A dust band stands on edge along each side of our linear stage. It is polyester belting coated with polyurethane, 25 mm wide and 0.5 mm thick. The carriage lifts it outward and lays it back over free-turning rollers with upright axles. Please design that roller.

Heights count from the band's mid-height. The roller runs on a 625 ball bearing (5 x 16 x 5 mm) lying from -2.5 to +2.5 mm. A shoulder screw with a 9 mm head holds the bearing from below and is tightened from there. The band's face must run 12 mm from the axle's centre. The base lies 13 mm below, the carriage's roof 13.5 mm above, and fixed parts start 12.7 mm from the axle's centre.

The band is pulled to 30 N, wraps 75° and must keep its height. The carriage reverses all shift at up to 2 m/s, in dry laser dust. We need 480 a year.

The band has 0.5 mm of space below it and 1 mm above, which is too little for flanges. A crown keeps it at its height instead. The middle 10 mm of the roller is 24 mm in diameter, and each end tapers over 7 mm to 23.4 mm. At 24 mm long, the roller backs all but 0.5 mm at each edge of the band and clears the base by 1 mm.

The band presses on it with 2 × 30 × sin 37.5° = 37 N. The bearing sits at mid-length, in line with that force, so the roller isn't tipped. It is pressed in from below, 0.06 mm tight in a 15.94 mm seat, up to a shoulder 14.5 mm from the lower end. The 13 mm bore beyond the shoulder leaves the inner ring and the screw free. The open seat below admits the screw's head and its key.

I turn it from acetal rod, which needs no coating and yields enough for the press fit. At 480 a year this saves a mould.

The model, in build123d:

```python
"""Roller. Crowned, so that the band keeps its height.

The lower end is at z = 0, 12 mm below the band's mid-height; the constants in _Z count from the stage's underside.
"""

from build123d import *

DECK_Z = 34
BLOCK_H = 36
SADDLE_Z, SADDLE_TOP = DECK_Z + BLOCK_H, 89
ROOF_Z = 93
BAND_Z = (SADDLE_Z + SADDLE_TOP) / 2
ROLLER_D, ROLLER_L, CROWN, CROWN_L, ROLLER_BORE = 24, 24, 0.3, 7, 13
BEARING_W = 5
BEARING_SEAT = 15.94
AXLE_L = 16
ROLLER_Z, BEARING_Z = BAND_Z - ROLLER_L / 2, ROOF_Z - AXLE_L
SEAT_L = BEARING_Z + BEARING_W - ROLLER_Z

r = ROLLER_D / 2
with BuildPart() as roller:
    with BuildSketch(Plane.XZ):
        Polygon((BEARING_SEAT / 2, 0), (r - CROWN, 0), (r, CROWN_L), (r, ROLLER_L - CROWN_L), (r - CROWN, ROLLER_L),
                (ROLLER_BORE / 2, ROLLER_L), (ROLLER_BORE / 2, SEAT_L), (BEARING_SEAT / 2, SEAT_L), align=None)
    revolve(axis=Axis.Z)

result = roller.part
```
